This housing covers the motor, reducer and swinging lever at a leg suit's left hip. Distances are from the hip axis, and outboard from the mounting plate's outer face.

- Plate, 11 mm thick: from 145 behind, where it is 75 tall, to a 43 mm radius round the axis. M3 x 16 screws pass through it at 140.5 behind, 33 up and down, and at 51 behind, 35 up.
- Motor: 60 across, 73 behind, 32 outboard. Encoder board: on the axis, 52 outboard, plus plugs.
- Lever: 11 thick, mid-plane 39.5 outboard, with a ring of 42.9 radius round the axis. It hangs down, its rear edge 65 behind, and is 32 thick from 78 below the axis. It swings 25 degrees back, and up to the front, where its top edge stops 5 below the axis. ISO 13854 asks 25 mm at both ends for fingers.
- A guard of 47.5 radius shuts the front from 8 below the axis, inboard of the lever.
- Cap: oval, 36 x 18, glued into the cover's outer side by a plug, 32 x 14 and 3 long.
- At most 85 outboard.
- Rain, knocks. Ten a year.

A shell with this much curvature, needed ten times a year, is printed. PETG takes knocks, and paint finishes it. It stands on its open side in the printer.

The walls are 3 mm thick, and 2 mm round the scoop in the outer face. The nose has the guard's 47.5 mm radius and clears the plate by 1.5 mm. The main shell reaches 65 mm outboard, which leaves 10 mm over the encoder board for plugs, and its crown draws in toward the edges. A skirt flares out below to 76 mm and holds the cap.

The lever passes a 16 mm slot in the front, 2.5 mm wider on each side. The slot ends 21 mm above the axis, 26 mm over the raised lever. The floor is open for the hanging lever, and the nose is cut away below where the guard takes over. The opening runs to 120 mm behind the axis, which leaves 120 cos 25° - 42 sin 25° - 65 = 26 mm behind the lever at the back of its swing. Fingers need 25 mm there, and an opening that ended at 115 mm would leave 21.5 mm. Its corners have a 12 mm radius, which spares the wall where the crown draws in.

The cover can't widen the gap between the motor and the lever's thick part. At the back of the swing that gap is 78 - 73.4 sin 25° - 30 = 17 mm, 8 mm less than fingers need. The lever's designer is asked to start the thick part 9 mm lower, 87 mm below the axis, which leaves 26 mm. The thigh tube's socket in it moves down as much, so that it keeps its roof, and the tube's designer is asked to make the tube 9 mm shorter. The suit mustn't be worn with the higher lever. This cover suits both.

Three 9 mm posts, ribbed to the walls, stand on the plate and take M3 inserts.

The model, in CadQuery:

```python
"""Left hip cover. x points forward, y outboard and z up; the hip axis lies at x = 121, z = 0, and the plate's outer face at y = 53."""

from math import acos, atan2, cos, degrees, hypot, radians, sin, sqrt
import cadquery as cq

HIP_X, HIP_Y = 121, 82
HIP_RANGE = (-25, 95)
WALL, BOSS_D, INSERT_D, INSERT_L = 3, 9, 4, 6  # printed covers
PLATE_Y = (42, 53)
HIP_COVER_REAR, HIP_COVER_Y, HIP_COVER_HALF, HIP_COVER_R = -28, (32, 118), 42, 47.5
HIP_COVER_ROWS = [(70, 0, 0), (80, 1, 0), (90, 4, 0.2), (99, 9, 0.6), (106, 15.5, 1.8), (112, 24, 4.5), (116, 33, 9.5), (118, 43, 16)]
HIP_COVER_SCREWS = [(-19.5, 33), (-19.5, -33), (70, 35)]
CREASE_AT, CREASE_ANGLE, SKIRT_FLARE, NOSE_Z = (10, -42), 8, 16, -7
SKIRT = [(6, 0), (16, -25), (72, -30), (122, -40), (130, 0)]  # along the crease and down the skirt
SKIRT_CAP_AT, SKIRT_CAP = (33, -15.5), (18, 9)
BEZEL, BEZEL_H = [(12, -12), (20, -4), (44, -4), (62, -17), (46, -27), (20, -25)], 1  # a raised rim round the cap
SCOOP, SCOOP_DEPTH = [(30, -36), (74, -18), (84, -26)], 6
FINGER_GAP = 26  # ISO 13854, between the level thigh lever and the cover
JOWL_AT, JOWL_R, JOWL_END = (HIP_X + 16.5, 4), 31.5, HIP_X + 33
LEVER_HALF = 17
LEVER_RAKE = sum(HIP_RANGE) / 2
LEVER_T = 11
LEVER_RING = (40.5, 42.9)
LEVER_Y = 5
LEVER_MIDDLE = HIP_Y + LEVER_Y + LEVER_T / 2


def polar(r, angle, about=(0, 0)):
    return about[0] + r * cos(radians(angle)), about[1] + r * sin(radians(angle))


def turn(point, angle):
    return polar(hypot(*point), degrees(atan2(point[1], point[0])) + angle)


def round_corner(wire, u, v, r):
    corner = min(wire.Vertices(), key=lambda p: (p.Center() - cq.Vector(u, v, 0)).Length)
    return wire.fillet2D(r, [corner])


def outline(*corners):
    """A polygon; a third number rounds that corner."""
    points = [c[:2] for c in corners]
    if sum(a[0] * b[1] - a[1] * b[0] for a, b in zip(points, points[1:] + points[:1])) < 0:
        points.reverse()
    wire = cq.Wire.makePolygon([cq.Vector(u, v, 0) for u, v in points], close=True)
    for u, v, r in (c for c in corners if len(c) == 3 and c[2]):
        wire = round_corner(wire, u, v, r)
    return wire


def panel(u, v, r=0):
    return outline((u[0], v[0], r), (u[1], v[0], r), (u[1], v[1], r), (u[0], v[1], r))


def about(half, middle=0):
    return middle - half, middle + half


def pad(wire, axis, span):
    """Extrudes an outline along an axis over a span. Its coordinates are (y, z), (x, z) or (x, y)."""
    plane, origin, way = {"x": ("YZ", (span[0], 0, 0), 1), "y": ("XZ", (0, span[0], 0), -1), "z": ("XY", (0, 0, span[0]), 1)}[axis]
    return cq.Workplane(plane, origin=origin).placeSketch(cq.Sketch().face(wire)).extrude(way * (span[1] - span[0]))


def discs(d, spots, span):
    """Round bars along y."""
    return cq.Workplane("XZ", origin=(0, span[0], 0)).pushPoints(spots).circle(d / 2).extrude(span[0] - span[1])


def hip_outline(rear, half, r, corner, floor):
    """Tapers from a round nose about the hip axis to a square tail. The lower half is square."""
    a = degrees(atan2(half, rear - HIP_X) - acos(r / hypot(half, rear - HIP_X)))
    touch = polar(r, a, (HIP_X, 0))
    wire = (
        cq.Workplane("XY")
        .moveTo(*touch)
        .threePointArc(polar(r, 45, (HIP_X, 0)), (HIP_X + r, 0))
        .lineTo(HIP_X + r, floor)
        .lineTo(rear, floor)
        .lineTo(rear, half)
        .close()
        .val()
    )
    return round_corner(wire, rear, half, corner)


def hip_cover_body(inset):
    (y0, y1), start = HIP_COVER_Y, HIP_COVER_ROWS[0][0]
    sections = []
    for y, tail, brow in HIP_COVER_ROWS:
        section = hip_outline(HIP_COVER_REAR + tail + inset, HIP_COVER_HALF - 0.6 * brow - inset, HIP_COVER_R - brow - inset, 8 - inset, inset - HIP_COVER_HALF)
        plane = cq.Plane.named("XZ", origin=(0, y - inset * (y - start) / (y1 - start), 0))
        sections.append(section.moved(plane.location))
    jowl_span = (LEVER_MIDDLE, y1 + 5)
    jowl = pad(panel((JOWL_AT[0], 200), (-60, JOWL_AT[1])), "y", jowl_span).cut(discs(2 * (JOWL_R - inset), [JOWL_AT], jowl_span))
    skirting = cq.Solid.extrudeLinear(sections[0], [], cq.Vector(0, y0 - start - inset, 0))
    return cq.Workplane(obj=cq.Solid.makeLoft(sections)).union(cq.Workplane(obj=skirting)).cut(jowl)


CREASE = cq.Location((CREASE_AT[0], HIP_COVER_Y[1], CREASE_AT[1])) * cq.Location((0, 0, 0), (0, 1, 0), -CREASE_ANGLE)
SKIRT_PLACE = cq.Plane(CREASE * cq.Location((0, 0, 0), (1, 0, 0), 90 + SKIRT_FLARE))  # z = 0 is the skirt's outer face, z points inward


def skirt_pad(wire, amount):
    return cq.Workplane(SKIRT_PLACE).placeSketch(cq.Sketch().face(wire)).extrude(amount)


def oval(grow, amount):
    return cq.Workplane(SKIRT_PLACE).center(*SKIRT_CAP_AT).ellipse(SKIRT_CAP[0] + grow, SKIRT_CAP[1] + grow).extrude(amount)


def make_left_hip_cover():
    face, lever_top = PLATE_Y[1], turn((sqrt(LEVER_RING[1] ** 2 - LEVER_HALF ** 2), LEVER_HALF), HIP_RANGE[1] - 90 - LEVER_RAKE)[1]
    scoop, scoop_floor = outline(*[(*c, 1) for c in SCOOP]), HIP_COVER_Y[1] - SCOOP_DEPTH
    scoop_wall = scoop.offset2D(2)[0]

    posts = pad(scoop_wall, "y", (scoop_floor - 2, HIP_COVER_Y[1])).union(discs(BOSS_D, HIP_COVER_SCREWS, (face, face + 16)))
    for x, z in HIP_COVER_SCREWS:
        posts = posts.union(pad(panel(about(BOSS_D / 2 - 1, x), (z, 1.5 * z)), "y", (face, face + 16)))
    posts = posts.intersect(hip_cover_body(WALL / 2))

    return (
        hip_cover_body(0)
        .cut(hip_cover_body(WALL))
        .union(posts)
        .cut(pad(outline(CREASE_AT, polar(212, CREASE_ANGLE, CREASE_AT), (220, -60), (CREASE_AT[0], -60)), "y", (0, 130)))
        .cut(pad(panel((HIP_X, 220), (-60, NOSE_Z)), "y", (0, LEVER_MIDDLE)))
        .cut(pad(panel((HIP_X, JOWL_END), (-60, NOSE_Z)), "y", (LEVER_MIDDLE, HIP_COVER_Y[1] - WALL)))
        .cut(pad(scoop, "y", (scoop_floor, HIP_COVER_Y[1])))
        .cut(pad(panel((CREASE_AT[0] - 9, HIP_X), (0, HIP_COVER_Y[1] - 4), 12), "z", (-60, WALL + 0.01 - HIP_COVER_HALF)))  # leaves fingers 26 behind the lever at the back of its swing
        .cut(pad(panel(about(LEVER_T / 2 + 2.5, LEVER_MIDDLE), (-40, lever_top + FINGER_GAP), 3), "x", (HIP_X, 200)))
        .union(skirt_pad(outline((SKIRT[0][0], 1.5), *[(*c, 6) for c in SKIRT[1:-1]], (SKIRT[-1][0], 1.5)), WALL))
        .union(skirt_pad(outline(*[(*c, 3) for c in BEZEL]), -BEZEL_H))
        .cut(oval(0.3, -BEZEL_H))
        .cut(oval(-1.9, WALL))
        .cut(discs(INSERT_D, HIP_COVER_SCREWS, (face, face + INSERT_L + 2)))
    )


result = make_left_hip_cover()
```
